- Two inset doors close towards each other on either side of a 50 mm wide upright. This part stops both of them flush with the upright, at the top and again at the bottom.
- Doors and upright are both 19 mm thick, and their backs must end in one plane.
- From the upright's centre line, each door's back begins 28.4 mm out.
- The upright has two 3 mm pilot holes in its back, 12.5 mm either side of the centre line, for 4.2 mm screws.
- The lower one stands on the cupboard floor, its pilots 25 mm up; the lowest shelf's edge can come down to 102 mm above that floor.
- Slam: a 4.5 kg door at 1 m/s at its free edge, about 0.75 J.
- Two per cupboard, 240 a year.

Because doors and upright are equally thick, a flat block across the upright's back stops both doors flush without any adjustment. I saw it from 19 mm oak, 80 mm long and 50 mm high.

At 80 mm it reaches 40 mm to each side, so it overlaps each door's back by 40 - 28.4 = 11.6 mm. The grain runs along the 80 mm, since the ends that stick out beyond the upright take the slam and would split off if the grain ran upright.

With its holes at mid-height, 50 mm puts the lower block right on the floor, well below the lowest shelf. Two 4.5 mm holes clear the screws, and the block is glued as well. It is symmetrical, so it cannot be fitted the wrong way round.

CAD program (FreeCAD, mm):

```python
"""Door stop. Lies across the back of the centre stile; both doors shut against one at the top and one at the bottom"""

import FreeCAD as App
import Part
from FreeCAD import Vector

BOARD = 19
LARGE_HOLE = 4.5
RAIL = 50
STOP_L = 80
CATCH_SCREW_X = RAIL / 4
SIDES = -1, 1

stop = Part.makeBox(STOP_L, BOARD, RAIL, Vector(-STOP_L / 2, -BOARD / 2, -RAIL / 2))
for s in SIDES:
    hole = Part.makeCylinder(
        LARGE_HOLE / 2, BOARD + 2, Vector(s * CATCH_SCREW_X, -BOARD / 2 - 1, 0), Vector(0, 1, 0)
    )
    stop = stop.cut(hole)

result = stop
Part.show(result)
```
